At the pivot end of a folding razor, the far side of the handle needs a dark outer cover that is smooth in a wet hand. From the pivot's centre as datum, with the handle running toward minus x, it is glued to a flat brass plate that is 12.4 mm wide at the pivot, 15.8 mm at x = -25, and rounded off at x = 9.4; it ends against an upright brass strip at x = -32.6, which leans 3 degrees toward minus x as y rises and is 2.5 mm high at the crown. A metal collar of 4.4 mm diameter stands on the plate at the pivot and carries a lasting squeeze of 130 N, none of which may reach the cover, and a 1.6 mm pin at (-25, -6.1) backs up the glue. On its plus-y side the plate's rim is notched from about x = -18 to -29, up to 3.1 mm deep; the shank of the shut blade lies in the notch, and at x = -29 it comes within about 0.25 mm of the cover's back. The razor sells 200 a year, with one such cover in each.

Black acetate suits the wet and the polish, but it creeps under steady load. The collar therefore gets a clear hole of 4.5 mm right through the cover, 0.05 mm larger all round, and the 130 N goes past it into the plate. Nearly 4 mm of acetate remains on each side of the hole.

I mill the piece from slab with a flat back. The crown is elliptical, 2.5 mm high where it meets the strip, and rolls down to about 1 mm at the tip so that no blunt end stands up in the hand. An upright land of about 0.8 mm along the sides replaces a feather edge.

The pin hole is 1.7 mm, with a 60-degree countersink to 2.6 mm. One pin is enough here, since the strip squares the cover while the glue sets. The collar goes in afterwards, and keeps the cover from turning about the pin if the glue ever lets go.

CAD program (FreeCAD, mm):

```python
"""Far nose cover. Origin on the pivot's axis, at the brass plate's face; the crown points to minus z."""

import math

import FreeCAD as App
import Part
from FreeCAD import Vector

COVER_H = 2.5
WEDGE_PIN_X, END_PIN_X, BONE_PINS_X, NOSE_PIN_X = -123, -98, (-78, -45), -25
HANDLE = [(-133, 3.1, 10.6), (WEDGE_PIN_X, 0.6, 10.9), (END_PIN_X, -4.5, 10.4), (BONE_PINS_X[0], -6.9, 9.7), (BONE_PINS_X[1], -8, 8.8),
          (NOSE_PIN_X, -6.1, 7.9), (-11, -3.1, 7.1), (0, 0, 6.2), (4.5, 1.1, 5.1), (7.5, 1.7, 3.3), (10, 2.2, 0.8)]
END_TIP, NOSE_TIP = (-131.3, 2.7), (9.4, 2.1)
STATIONS = 48
END_DROP, END_POWER, NOSE_POWER = 0.7, 28, 14  # how far, and how late, the crown rolls down at the wide end and the nose
CROWN_LAP = 0.4  # the crown is wider than the outline, which leaves an upright land at the rim
MIDDLE = {x: (x, y) for x, y, _ in HANDLE}
SLIM_JOINT = (-33.2, -7.1, 183)
BRASS_T = 0.6
GLUE = 0.05  # between the cover and the brass strip
HORN_AT = -BRASS_T - GLUE
HOLE_D = 1.7
PIN_END_D = 2.6
COVER_SINK = 60
SINK_LIFT = 1  # the countersink's cone starts this far above the crown
COLLAR_HOLE_D = 4.5


def across(x, y, lean):
    """An upright plane across the handle: its y runs across, its z up."""
    return App.Placement(Vector(x, y, 0), App.Rotation(Vector(0, 0, 1), lean))


def spline(points):
    curve = Part.BSplineCurve()
    curve.interpolate(points)
    return curve.toShape()


def stations():
    """Even sections along the handle: plane, half width and height of the crown."""
    guide, rows = spline([Vector(*row) for row in HANDLE]), []
    for t in (i / STATIONS for i in range(STATIONS + 1)):
        u = guide.getParameterByLength(t * guide.Length)
        (x, y, half), way = guide.valueAt(u), guide.tangentAt(u)
        drop = END_DROP * (2 * t - 1) ** (END_POWER if t < 0.5 else NOSE_POWER)
        rows.append((across(x, y, math.degrees(math.atan2(way.y, way.x))), half, COVER_H * (1 - drop)))
    return rows


def handle_outline():
    upper, lower = ([plane.multVec(Vector(0, way * half, 0)) for plane, half, _ in stations()[1:-1]] for way in (1, -1))
    sides = spline([*upper, Vector(*NOSE_TIP), *reversed(lower)])
    end = Part.Arc(lower[0], Vector(*END_TIP), upper[0]).toShape()
    return Part.Face(Part.Wire([sides, end]))


def crown():
    """The whole handle's crown, from which this cover is cut."""
    sections = []
    for plane, half, high in stations():
        ellipse = Part.Ellipse(plane.multVec(Vector(0, half + CROWN_LAP, 0)), plane.multVec(Vector(0, 0, high)), plane.Base)
        sections.append(Part.Wire([ellipse.toShape()]))
    pillow = Part.makeLoft(sections, True, False, False, 8)
    return pillow.common(handle_outline().extrude(Vector(0, 0, 2 * COVER_H)))


# The crown beyond the slim joint
beyond = Part.makeBox(150, 80, 80, Vector(HORN_AT, -40, -40))
beyond.Placement = across(*SLIM_JOINT)

sink_d = PIN_END_D + 2 * SINK_LIFT * math.tan(math.radians(COVER_SINK / 2))
sink_h = sink_d / 2 / math.tan(math.radians(COVER_SINK / 2))

pin_hole = Part.makeCylinder(HOLE_D / 2, 2 * COVER_H, Vector(*MIDDLE[NOSE_PIN_X], -1))
sink = Part.makeCone(sink_d / 2, 0, sink_h, Vector(*MIDDLE[NOSE_PIN_X], COVER_H + SINK_LIFT), Vector(0, 0, -1))
collar_hole = Part.makeCylinder(COLLAR_HOLE_D / 2, 2 * COVER_H, Vector(0, 0, -1))

cover = crown().cut(beyond).cut(pin_hole.fuse(sink)).cut(collar_hole).removeSplitter()

result = cover.mirror(Vector(0, 0, 0), Vector(0, 0, 1))
Part.show(result)
```
